On each side of a robot's wrist a toothed belt runs in the open, and needs closing off from dust and from sacks that brush past. The origin is the front pulley's axis, on the wrist's flat side face; X points away from the rear pulley, Z outward.

1. Pulleys: flanges Ø48, at X 0 and X -102, 18 mm high.
2. Idler: Ø37, centred at X -54, Y 35.2. It shifts up to 3 mm in Y when the belt is tensioned. Its screw head stands 18.2 mm high.
3. Threads: M4, six on a Ø68 circle round each pulley, the first on the line between the pulleys. Their screws also clamp a 4 mm flange below, except round the front pulley on one side of the wrist.
4. Keep within 67 mm of the X axis, and within 42 mm behind the rear pulley.

Yearly need: 80.

I mill it from 6061 plate, 22 mm thick. A 19 mm pocket clears the idler's screw by 0.8 mm and leaves a 3 mm roof. For 80 a year a mould would cost more than it saves.

The pocket follows the belt instead of hollowing out the whole cover. Its ends have a 26 mm radius, 2 mm off the pulley flanges, and a bulge on one side gives the idler 1.5 mm plus its travel. What stays solid around it carries the screws. Round the ends their counterbores leave 4 mm of wall. Beside the strands four holes leave only 1.2 mm, and their counterbores just break into the pocket, so those heads need sealant against dust.

Two of the twelve screws fall inside the belt's loop. A 12 mm wide island stands there between the two strands and takes both. The counterbores are 4.5 mm deep, which puts the heads 0.5 mm below the face, and the outer edge has a 1.5 mm chamfer. At the rearmost screw a 4 mm chamfer would cut into the counterbore, and the head would stand 1 mm out of it, where a sack can catch. The 1.5 mm chamfer stops 0.5 mm short of that counterbore, which leaves it whole and its head sunk like the others.

The part in CadQuery (millimetres):

```python
"""Wrist cover. z = 0 lies on the wrist; the belt runs in its pocket, round an island."""

import math
import cadquery as cq

CLEAR = {3: 3.4, 4: 4.5, 5: 5.5, 6: 6.6, 8: 9, 10: 11, 12: 13.5}
COUNTERBORE = {4: 8, 5: 10, 6: 11, 8: 14.5, 10: 17.5, 12: 20}
BEARINGS = {"6000": (10, 26, 8, 15.1), "6005": (25, 47, 12, 32), "6800": (10, 19, 5, 12.9), "6805": (25, 37, 7, 28.8),
            "6810": (50, 65, 7, 55), "3904": (20, 37, 13, 25), "5005": (25, 47, 30, 34.5), "32007": (35, 62, 18, 48), "SB208": (40, 80, 18, 52)}  # bore, outside, width, inner ring's outside
CROSS = -102
COVER_PCD = 68
COVER_T, COVER_R, COVER_REAR_R, COVER_POCKET, COVER_POCKET_R, COVER_SUNK = 22, 63, 40, 19, 26, 4.5
TENSIONER_AT, TENSIONER_THROW = (-60, 35.2), 6  # 30 degrees either way make the belt's path 344.3 to 346.1


def sin(a):
    return math.sin(math.radians(a))


def cos(a):
    return math.cos(math.radians(a))


def polar(r, a):
    return r * cos(a), r * sin(a)


def ring(count, pcd, start=0.0):
    return [polar(pcd / 2, start + 360 * k / count) for k in range(count)]


COVER_RING = ring(6, COVER_PCD)
COVER_SCREWS = [(x + centre, y) for centre in (0, CROSS) for x, y in COVER_RING]
IDLER_AT = (TENSIONER_AT[0] + TENSIONER_THROW, TENSIONER_AT[1])
IDLER_R = BEARINGS["3904"][1] / 2

rear = CROSS - COVER_REAR_R
part = (
    cq.Workplane("XY")
    .moveTo(0, -COVER_R)
    .threePointArc((COVER_R, 0), (0, COVER_R))
    .lineTo(CROSS, COVER_R)
    .tangentArcPoint((rear, COVER_R - COVER_REAR_R), relative=False)
    .lineTo(rear, COVER_REAR_R - COVER_R)
    .tangentArcPoint((CROSS, -COVER_R), relative=False)
    .close()
    .extrude(COVER_T)
    .faces(">Z")
    .chamfer(1.5)  # stops 0.5 short of the rearmost counterbore
)

island = (
    cq.Workplane("XY")
    .center(CROSS / 2, 0)
    .slot2D(COVER_PCD + 12 + 2 * (CROSS / -2 - COVER_PCD), 12)
    .extrude(COVER_POCKET)
) if False else (
    cq.Workplane("XY")
    .center(CROSS / 2, 0)
    .slot2D(-CROSS - COVER_PCD + 12, 12)
    .extrude(COVER_POCKET)
)
idler = (
    cq.Workplane("XY")
    .center(*IDLER_AT)
    .slot2D(TENSIONER_THROW + 2 * IDLER_R + 3, 2 * IDLER_R + 3, 90)
    .extrude(COVER_POCKET)
)
pocket = (
    cq.Workplane("XY")
    .center(CROSS / 2, 0)
    .slot2D(-CROSS + 2 * COVER_POCKET_R, 2 * COVER_POCKET_R)
    .extrude(COVER_POCKET)
    .union(idler)
    .cut(island)
)

result = (
    part.cut(pocket)
    .faces(">Z")
    .workplane(origin=(0, 0, COVER_T))
    .pushPoints(COVER_SCREWS)
    .cboreHole(CLEAR[4], COUNTERBORE[4], COVER_SUNK)
)
```
